An aluminium arm sits on a drive shaft, and something must press its hub lengthwise against the shaft's shoulder. Take the hub's outer face as zero.

The hub's bore is 32 mm with a 0.5 mm chamfer, and the flat face round it is 60 mm across. The shaft ends 5 mm below that face and has an M10 thread, 24 mm deep. One M10 × 30 countersunk screw does the pulling, and its head must not stand out, since people wipe the arm down.

The arm turns back and forth at up to 900°/s all day in a dry hall. The cap must stay centred and leave the shaft end free, so that all the pull goes into the hub. Three per robot make 600 a year.

The screw's pull has to spread over soft aluminium, so the cap is a steel disc turned from C45 bar. At 48 mm across, it rests on a ring of about 950 mm², so each 10 kN of pull presses the hub with some 10 MPa.

The disc is 4 mm thick. The countersink, 22.4 mm wide, runs 5.7 mm deep, more than the disc alone could hold. A spigot 4 mm long on the back gives it that depth.

The spigot is 31.8 mm across and centres the cap in the bore. It stops 1 mm short of the shaft, so the cap bears only on the hub. The screw then has 21 mm of thread in the shaft. The outer edge is chamfered by 1 mm, and the face is painted against rust.

The part in build123d (millimetres):

```python
"""Hub cap."""

from math import acos, sin, tan
from build123d import *

CLEAR = {2: 2.4, 3: 3.4, 4: 4.5, 5: 5.5, 6: 6.6, 8: 9, 10: 11}
LEAD_IN = 0.5
SHAFT_D = 32
HUB_CAP_D, HUB_CAP_T, HUB_CAP_SPIGOT, HUB_CAP_SINK = 48, 4, 4, 22.4  # countersink for ISO 10642 M10


def outline(corners, plane=Plane.XY):
    """A sketch through corners (x, y), or (x, y, radius) where a corner is rounded."""
    spots = [Vector(c[0], c[1]) for c in corners]
    with BuildSketch(plane) as sketch:
        with BuildLine():
            ends = []
            for i, (corner, spot) in enumerate(zip(corners, spots)):
                if len(corner) == 2:
                    ends.append((spot, spot))
                    continue
                back, on = (spots[i - 1] - spot).normalized(), (spots[(i + 1) % len(spots)] - spot).normalized()
                half, radius = acos(back.dot(on)) / 2, corner[2]
                ends.append((spot + back * (radius / tan(half)), spot + on * (radius / tan(half))))
                ThreePointArc(ends[-1][0], spot + (back + on).normalized() * (radius / sin(half) - radius), ends[-1][1])
            for (_, a), (b, _) in zip(ends, ends[1:] + ends[:1]):
                if (a - b).length > 1e-6:
                    Line(a, b)
        make_face()
    return sketch.sketch


def spin(corners, mode=Mode.ADD):
    """Revolves a half section (radius, z) about the z axis."""
    revolve(outline(corners, Plane.XZ), Axis.Z, mode=mode)


def hub_cap_section():
    r, spigot, hole = HUB_CAP_D / 2, SHAFT_D / 2 - 0.1, CLEAR[10] / 2
    return [(HUB_CAP_SINK / 2, HUB_CAP_T), (r - 1, HUB_CAP_T), (r, HUB_CAP_T - 1), (r, 0), (spigot, 0), (spigot, LEAD_IN - HUB_CAP_SPIGOT),
            (spigot - LEAD_IN, -HUB_CAP_SPIGOT), (hole, -HUB_CAP_SPIGOT), (hole, HUB_CAP_T - HUB_CAP_SINK / 2 + hole)]


with BuildPart() as cap:
    spin(hub_cap_section())

result = cap.part
```
